This arm carries a motor on a folding quadcopter. It swings 130° by hand, clockwise from above.

Frame in mm: hinge axis at the origin, x toward the motor, z up from the arm's underside; angles anticlockwise from x.

- Hinge post: 5.5 diameter. Slot in the body: z -0.2 to 12.4, its two stops 6.53 from the axis.
- Open stop: bears on the +y flank, up to x 4.8.
- Spring leaf: z 5.2 to 10.2. Its tooth, a 90° point from z 5.5 up, clicks in at 140° and 270°.
- Five wires, up to 0.8 thick, leave the root at 210°.
- Motor: axis x 92, seat z 5.0, 18 diameter, three M1.6 screws on a 9.2 circle. Its cap: spigot 19.1 diameter, z 13.7 to 15.0.
- Lamp board, 18 x 8.6, at x 52.5.
- Bottom cover: screws at x 72.5, y 0 and x 92.8, y ±7.5.
- Loads at the motor: 1.05 N lift, 11 mN m, 15 N sideways knock.
- 60,000 yearly.

Wires, lamp and motor all need room inside, so the arm is a hollow ABS moulding, open underneath for the cover, with 1.1 mm walls and 1° of draft.

The knock governs. It puts 15 x 92 = 1,380 N mm into the beam. The two side walls alone, 10.2 high and 11.9 apart between their middles, see about 11 MPa. At the root the same moment becomes 1,380 / 4.8 = 290 N on the flank. A rib at 52° runs from the journal to that spot, and a web across the beam ties the walls together, with an arch for the wires. The root's strength is still to be tested.

The journal's bore is 5.6 at its waist and widens by 0.06 on the radius toward each end. The motor sits in a cup of 18.9 diameter, 0.45 clear of its bell, and is screwed from below. Two V-notches in the root take the spring tooth. Two pips on top mark the arm's hand.

CAD program (CadQuery, mm):

```python
"""Front right arm."""

import math
import cadquery as cq

WALL = 1.2
DRAFT = 0.7
FOLD = 130.0
JOURNAL = 5.6
JOURNAL_DRAFT = 0.06  # on the radius, from the waist to each end
LEAF_Z = (5.2, 10.2)
CLICK = 0.5
FRONT_ARM = dict(length=92.0, deep=12.2, floor=5.0, draft=1.0)
BEAM, BEAM_CHAMFER, POD, NECK_R, ARM_WALL = 6.5, 2.0, 11.0, 14.0, 1.1
CUP, CUP_DEEP, CUP_DRAFT = 9.45, 10.0, 0.8  # the motor's room
POD_SCREW, BEAM_SCREW, COVER_BOSS = (0.8, 7.5), 19.5, 2.4
LAMP_X = 52.5
LAMP_BOARD = (18.0, 8.6, 0.8)
LAMP_Z = 3.6
LAMP_FIELD = (13.0, 4.5, 1.2)
PIPS, PIP, PIP_PITCH = {-1: 1, 1: 2}, 1.2, 2.2
STOP_WEB = (8.8, 3.2, 1.8)  # its place along the arm, the height of its arch and its thickness
WIRE_GAP = (210.0, 4.2, 4.9)  # direction, width and height of the wires' window in the root
MOTOR_BOLTS = 4.6
FIELD_DEEP = 0.15
S14 = dict(pilot=1.1, boss=3.1)
M16_CLEAR = 1.8


def tan(degrees):
    return math.tan(math.radians(degrees))


def polar(r, degrees):
    return r * math.cos(math.radians(degrees)), r * math.sin(math.radians(degrees))


def outline(corners, inset=0.0, plane="XY", offset=0.0):
    """A closed outline through corners (u, v) or (u, v, radius), moved in by inset."""
    points = [cq.Vector(c[0], c[1], 0) for c in corners]
    turn = math.copysign(1, sum(a.cross(b).z for a, b in zip(points, points[1:] + points[:1])))
    ends = []
    for k, corner in enumerate(corners):
        a = (points[k] - points[k - 1]).normalized()
        b = (points[(k + 1) % len(points)] - points[k]).normalized()
        tip = points[k] + cq.Vector(-a.y - b.y, a.x + b.x, 0) * (turn * inset / (1 + a.dot(b)))
        if len(corner) < 3:
            ends.append((tip, None, tip))
            continue
        bend = math.atan2(a.cross(b).z, a.dot(b))
        r = max(corner[2] - inset * turn * math.copysign(1, bend), 0.25)
        reach = r * math.tan(abs(bend) / 2)
        ends.append((tip - a * reach, tip + (b - a).normalized() * (math.hypot(r, reach) - r), tip + b * reach))
    sketch = cq.Workplane(plane).workplane(offset=offset).moveTo(ends[-1][2].x, ends[-1][2].y)
    for start, middle, end in ends:
        sketch = sketch.lineTo(start.x, start.y)
        if middle is not None:
            sketch = sketch.threePointArc((middle.x, middle.y), (end.x, end.y))
    return sketch.close()


def section(half):
    """The right half of a cross-section, with its mirror image."""
    return [*half, *((-y, z, *r) for y, z, *r in reversed(half))]


def rect(u0, u1, v0, v1, r=None):
    return [(u, v, r) if r else (u, v) for u, v in ((u0, v0), (u1, v0), (u1, v1), (u0, v1))]


def lofted(*sketches):
    return cq.Workplane(obj=cq.Solid.makeLoft([sketch.val() for sketch in sketches], True))


def drafted(corners, start, end, draft=DRAFT):
    """An upright prism that has its outline at start and narrows toward end."""
    return lofted(outline(corners, offset=start), outline(corners, abs(end - start) * tan(draft), offset=end))


def prism(corners, start, end, plane="XY"):
    return outline(corners, plane=plane, offset=start).extrude(end - start)


def profile(corners):
    """A side view (x, z), drawn out to both sides."""
    return prism(corners, -80.0, 80.0, "XZ")


def pin(x, y, start, end, d, draft=DRAFT):
    """A boss or core pin that is d across at its tip, which is end, and grows toward start."""
    high = abs(end - start)
    way = cq.Vector(0, 0, math.copysign(1, end - start))
    return cq.Workplane(obj=cq.Solid.makeCone(d / 2 + high * tan(draft), d / 2, high, cq.Vector(x, y, start), way))


def turned(half):
    """A profile (radius, z), turned about the upright axis."""
    return outline(half, plane="XZ").revolve(360, (0, 0), (0, 1))


def swung(shape, angle):
    """A shape turned about the journal's axis."""
    return shape.rotate((0, 0, 0), (0, 0, 1), angle)


def cross_rib(x, corners, root, tip, thick=WALL):
    """A thin rib across the body with the outline (y, z), thickening from the height tip to the height root."""
    thin, half = thick / 2, thick / 2 + abs(tip - root) * tan(0.55)
    return prism(corners, x - 2, x + 2, "YZ").intersect(
        profile([(x - half, root), (x + half, root), (x + thin, tip), (x - thin, tip)])
    )


NOTCH_APEX, NOTCH_Z = BEAM - CLICK - 0.2, LEAF_Z[0] + 0.1  # where the flanks of an arm's notch would meet, at its floor


def arm_outline(arm, z, inset=0.0):
    """Root, beam, flared neck and pod, at a height over the arm's underside."""
    inset += z * tan(arm["draft"])
    length, beam, pod, neck = arm["length"], BEAM - inset, POD - inset, NECK_R + inset
    lean = math.degrees(math.acos((BEAM + NECK_R) / (POD + NECK_R)))
    start = length - polar(POD + NECK_R, lean)[1]

    def on_neck(a, s):
        return start + polar(neck, a)[1], s * (BEAM + NECK_R - polar(neck, a)[0])

    return (
        cq.Workplane("XY")
        .workplane(offset=z)
        .moveTo(0, beam)
        .threePointArc((-beam, 0), (0, -beam))
        .lineTo(*on_neck(0, -1))
        .threePointArc(on_neck(lean / 2, -1), on_neck(lean, -1))
        .threePointArc((length + pod, 0), on_neck(lean, 1))
        .threePointArc(on_neck(lean / 2, 1), on_neck(0, 1))
        .close()
    )


def cover_screws(arm):
    """x, y and the height at which each boss of the cover meets the arm's."""
    spots = [(arm["length"] - BEAM_SCREW, 0), *((arm["length"] + POD_SCREW[0], s * POD_SCREW[1]) for s in (1, -1))]
    return [(x, y, COVER_BOSS) for x, y in spots]


def pod_radius(arm, z):
    return POD - z * tan(arm["draft"])


def cup(arm, grow=0.0):
    return pin(arm["length"], 0, arm["floor"] + CUP_DEEP + 1, arm["floor"] - grow, 2 * (CUP + grow), CUP_DRAFT)


def arm_room(arm, wall=ARM_WALL):
    knee = arm["deep"] - BEAM_CHAMFER - 0.42 * wall
    return lofted(
        arm_outline(arm, -1, wall),
        arm_outline(arm, knee, wall),
        arm_outline(arm, arm["deep"] - wall, BEAM_CHAMFER + 0.42 * wall),
    ).cut(cup(arm, wall))


def wire_window(hand):
    angle, wide, high = WIRE_GAP
    return swung(drafted(rect(BEAM - 1.9, BEAM + 1, -wide / 2, wide / 2), -1, high, draft=1), hand * angle)


def wire_hole(arm):
    return prism(rect(arm["length"] - CUP + 0.5, arm["length"] - 6.0, -2.0, 2.0, 0.8), arm["floor"] - 2, arm["floor"] + 1)


def lamp_fields(arm):
    long, high, corner = LAMP_FIELD
    wide = BEAM + FIELD_DEEP
    sides = prism(section([(wide, 0), (wide - (high + 1) * tan(arm["draft"]), high + 1)]), 0, arm["length"], "YZ")
    field = section([(long / 2, 0), (long / 2 - 0.1, high, corner)])
    return sides.intersect(profile([(LAMP_X + u, *rest) for u, *rest in field]))


arm = FRONT_ARM
hand = 1

length, deep, floor = arm["length"], arm["deep"], arm["floor"]
knee, top, notches = deep - BEAM_CHAMFER, floor + CUP_DEEP, (hand * (270 - FOLD), hand * 270)
body = (
    lofted(arm_outline(arm, 0), arm_outline(arm, knee), arm_outline(arm, deep, BEAM_CHAMFER))
    .union(pin(0, 0, knee, deep, 2 * (BEAM - deep * tan(arm["draft"]) - 0.02), arm["draft"]))
    .union(pin(length, 0, knee, top, 2 * (pod_radius(arm, top) - 0.02), arm["draft"]))
    .union(lamp_fields(arm))
    .cut(arm_room(arm))
    .cut(cup(arm))
)

# Journal, screw bosses, and stubs on the walls for the cover and the lamp board
body = body.union(turned([(0, 0), (JOURNAL / 2 + 1.0, 0), (JOURNAL / 2 + 1.1, deep - 0.5), (0, deep - 0.5)]))
for x, y, z in cover_screws(arm):
    r = S14["boss"] / 2
    if y:
        v0, v1 = sorted((y - math.copysign(r, y), math.copysign(POD + 1, y)))
        boss = drafted(rect(x - r, x + r, v0, v1, r - 0.05), z, floor - 0.5, draft=-DRAFT)
        boss = boss.intersect(pin(length, 0, 0, floor, 2 * POD - 1.4))
    else:
        boss = pin(x, y, deep - 0.5, z, 2 * r)
    body = body.union(boss)
backing = drafted(rect(JOURNAL / 2 + 0.5, BEAM - 0.6, -1.0, 1.0), LEAF_Z[0] - 0.7, deep - 0.5, draft=-DRAFT)
for angle in notches:
    body = body.union(swung(backing, angle))

# Webs carry the stops' force from wall to wall, and arch over the wires
web_x, arch, thick = STOP_WEB
web = [
    *section([(BEAM - 0.7, ARM_WALL), (BEAM - 0.7, knee - 0.3), (BEAM - 2.3, deep - 0.7)]),
    (-4.45, ARM_WALL),
    (-4.4, arch, 1.0),
    (-1.6, arch, 1.0),
    (-1.55, ARM_WALL),
]
body = body.union(cross_rib(web_x, [(hand * y, *rest) for y, *rest in web], deep, ARM_WALL, thick))
body = body.union(drafted(rect(JOURNAL / 2 + 0.5, 14, -0.6, 0.6), ARM_WALL, deep - 0.5, draft=-0.55))
side_web = drafted(rect(JOURNAL / 2 + 0.5, BEAM + 0.5, -0.6, 0.6), ARM_WALL, deep, draft=-0.55)
body = body.union(swung(side_web, hand * 52).intersect(arm_room(arm, 0.6)))
lamp_stub = LAMP_Z + LAMP_BOARD[2] + 0.05
for x, reach, z in (
    (14, 1.0, ARM_WALL),
    (32, 1.0, ARM_WALL),
    (LAMP_X + 5, 2.4, lamp_stub),
    (LAMP_X - 5, 2.4, lamp_stub),
):
    inner = BEAM - ARM_WALL - reach
    stub = cross_rib(
        x,
        [(inner, z), (BEAM - 0.7, z), (BEAM - 0.7, knee - 0.3), (BEAM - 2.3, deep - 0.7), (inner - 0.3, deep - 0.7)],
        deep,
        z,
    )
    body = body.union(stub).union(stub.mirror("XZ"))

body = body.cut(
    turned(
        [
            (0, -1),
            (JOURNAL / 2 + 0.3, -1),
            (JOURNAL / 2 + 0.3, 0),
            (JOURNAL / 2 + JOURNAL_DRAFT, 0.3),
            (JOURNAL / 2, deep / 2),
            (JOURNAL / 2 + JOURNAL_DRAFT, deep - 0.3),
            (JOURNAL / 2 + 0.3, deep),
            (JOURNAL / 2 + 0.3, deep + 1),
            (0, deep + 1),
        ]
    )
)
for x, y, z in cover_screws(arm):
    body = body.cut(pin(x, y, z - 0.5, z + 3.7, S14["pilot"] - 0.05))

# Motor floor: the shaft's end, three screws and the leads
motor_holes = (
    cq.Workplane("XY", origin=(length, 0, floor - ARM_WALL - 0.2))
    .circle(2.0)
    .pushPoints([polar(MOTOR_BOLTS, a) for a in (0, 120, 240)])
    .circle(M16_CLEAR / 2)
    .extrude(2)
)
body = body.cut(motor_holes).cut(wire_hole(arm)).cut(wire_window(hand))

# The detent's notches, open and folded
notch = drafted(
    [(NOTCH_APEX, 0, 0.4), (BEAM + 1, -CLICK - 1.2), (BEAM + 1, CLICK + 1.2)], NOTCH_Z, deep + 1, draft=-0.55
)
for angle in notches:
    body = body.cut(swung(notch, angle))

# The pips of the blades that belong here
for k in range(PIPS[hand]):
    body = body.union(pin(length - POD - 4 - k * PIP_PITCH, 0, deep - 0.3, deep + 0.3, PIP, 10))

result = body
```
